Heights are from the underside of the base's deck, upward.

- Guides the cables up through a robot's turning axis and keeps the gear grease away from them. It stands still with the base.
- Deck: Ø60 H7 bore, 20 mm long, with an O-ring at its lower mouth. Four M5 threads in the underside, on a 78 mm circle at 45°.
- From 20 mm up it passes through a reducer, Ø64 inside. From 70 to 161 mm a gear shaft of the same bore spins round it at about 1,200 rpm.
- From 163 to 171 mm a 60 × 80 × 8 lip seal, fixed in the turret, turns on it at up to 190°/s. The tube is pushed up through this seal.
- Inside: a 24 mm harness, two 11 mm leads and two 6 mm leads, which twist by half a turn either way.
- 1,000 a year.

Deck bore and seal both call for Ø60, and the spinning shaft leaves 2 mm round it. With a 50 mm bore the leads fill about 36% of the room, so they can twist freely, and the 5 mm wall stays round while it's turned.

The tube is 174 mm long, 3 mm past the seal. The seal's lip points down at the grease, so the tube meets it head-on as it comes up from below. A plain 1 mm, 45° chamfer would start at Ø58, which is too wide and too steep: it could fold the lip back, and grease would then reach the cables. So the tube ends in a smooth cone from Ø56 to Ø60 over the last 5 mm, about 22°; it starts at 169 mm, above where the lip runs. A Ø92 × 5 flange takes the four screws, and a 2 mm chamfer at its mouth protects the cables.

It's turned from C45 bar in one piece. That wastes metal, but a flange welded to a pipe could leak or warp. The lip rubs at only 0.1 m/s in grease, so the steel needs no hardening. Blackening protects it without building up on the fits.

The part in CadQuery (millimetres):

```python
"""Turn tube."""

import cadquery as cq

CLEAR = {3: 3.4, 4: 4.5, 5: 5.5, 6: 6.6, 8: 9, 10: 11, 12: 13.5, 16: 18}
SLIP = 0.03  # a pilot is this much under its seat
DECK_UNDER = 85
TURN_TUBE_D, TURN_TUBE_BORE, TURN_TUBE_FLANGE = 60, 50, 92
TURN_TUBE_RING = 78
TURN_TUBE_LEAD = 2, 5  # the smooth cone that opens the seal's lip: its depth and its length
TURN_MOTOR_Z = 258


def flanged_tube(d, inside, flange, length, thick=5, lead=(1, 1)):
    profile = [
        (inside / 2, -thick),
        (flange / 2, -thick),
        (flange / 2, 0),
        ((d - SLIP) / 2, 0),
        ((d - SLIP) / 2, length - lead[1]),
        (d / 2 - lead[0], length),
        (inside / 2, length),
    ]
    inner, outer = cq.selectors.RadiusNthSelector(0), cq.selectors.RadiusNthSelector(-1)
    return (
        cq.Workplane("XZ")
        .polyline(profile)
        .close()
        .revolve(360, (0, 0), (0, 1))
        .faces("<Z").edges(inner).chamfer(2)
        .faces("<Z").edges(outer).chamfer(0.5)
        .faces(">Z").edges(inner).chamfer(1)
    )


guide = (
    flanged_tube(TURN_TUBE_D, TURN_TUBE_BORE, TURN_TUBE_FLANGE, TURN_MOTOR_Z + 1 - DECK_UNDER, lead=TURN_TUBE_LEAD)
    .faces("<Z")
    .workplane(origin=(0, 0, -5))
    .polarArray(TURN_TUBE_RING / 2, 45, 360, 4)
    .hole(CLEAR[5])
)

result = guide
```
